- The tube that holds a motor's stator core and sets both end bells in line. Lengths run from its front end.
- Core: 82.66 mm diameter, 56 mm long within 0.25 mm, starting at 7 mm. It goes in from the rear and must not turn under 5 N·m.
- Bells: 83.03 mm spigots, reaching 4.8 mm into the front and 3.8 mm into the rear. Their shoulders stand 67.5 mm apart and are 86 mm across, with 0.3 mm edge chamfers.
- Four M4 tie screws run through the tube on a 77 mm circle, and clamp the bells together with about 6 kN.
- The rotor runs 0.1 mm from the core's bore, so both bells must be true to that bore.
- Indoors, often handled. 5,000 a year.

A drawn S235 tube is bored to 82.6 mm, which leaves a 1.7 mm wall over the core. The 0.06 mm interference stretches it to 0.06 / 82.6 × 210,000 = 153 MPa, below the 235 MPa yield. Even a third of that grip holds over 100 N·m at a friction of 0.1, so no key is needed.

A ledge of 81.4 mm bore, from 5.5 to 7 mm, stops the core. It clears the tie screws, which reach 81 mm across, by 0.2 mm, so it can't be deeper. The relief behind it lets the core seat squarely.

Boring alone would not put the bells true to the core. Both 83 mm registers and both ends are therefore ground in one holding, on a mandrel in the core's honed bore. The rear register is wider than the core, which passes it freely.

The bells touch a ring 0.7 mm wide, 186 mm² in area, so 6 kN presses it with 32 MPa. Black paint protects the outside.

The model, in build123d:

```python
"""Case."""

from build123d import *

BODY_D = 86
BODY_L = 91
FRONT_RING_L = 9  # mounting face to the case
REAR_RING_L = 14.5  # case to the rear face
CASE_L = BODY_L - FRONT_RING_L - REAR_RING_L  # the bells are clamped on its ends, so the core's length doesn't reach the bearings
LEAD_IN = 0.5
CASE_BORE = 82.6
LEDGE_D, LEDGE_L = 81.4, 1.5  # the core is pressed in from the rear, up to this ledge
CORNER_RELIEF, CORNER_RELIEF_L = 0.2, 1.5  # behind the ledge
REGISTER_D = 83  # H6 at both ends, ground true to the stator's bore with the core in
CORE_START, CORE_L = 16, 56  # the start is measured from the mounting face, 9 mm ahead of the case


def outline(corners, plane=Plane.XY):
    """A closed outline through (u, v) or (u, v, corner radius)."""
    with BuildSketch() as sketch:
        with BuildLine():
            Polyline(*[corner[:2] for corner in corners], close=True)
        make_face()
        for u, v, radius in (corner for corner in corners if len(corner) == 3):
            fillet(sketch.vertices().sort_by_distance((u, v, 0))[0], radius)
    return plane * sketch.sketch


def half_section(*corners):
    """The (radius, z) outline of a turned shape."""
    return outline(corners, Plane.XZ)


LEDGE_END = CORE_START - FRONT_RING_L
LEDGE_START = LEDGE_END - LEDGE_L
CORE_SEAT_END = LEDGE_END + CORE_L

register, seat, relief = REGISTER_D / 2, CASE_BORE / 2, CASE_BORE / 2 + CORNER_RELIEF
with BuildPart() as case:
    revolve(half_section(
        (BODY_D / 2, 0), (BODY_D / 2, CASE_L), (register + LEAD_IN, CASE_L), (register, CASE_L - LEAD_IN), (register, CORE_SEAT_END + LEAD_IN),
        (seat, CORE_SEAT_END), (seat, LEDGE_END + CORNER_RELIEF_L), (relief, LEDGE_END + CORNER_RELIEF_L / 3), (relief, LEDGE_END, CORNER_RELIEF),
        (LEDGE_D / 2, LEDGE_END), (LEDGE_D / 2, LEDGE_START), (register, LEDGE_START, CORNER_RELIEF), (register, LEAD_IN), (register + LEAD_IN, 0)), Axis.Z)

result = case.part
```
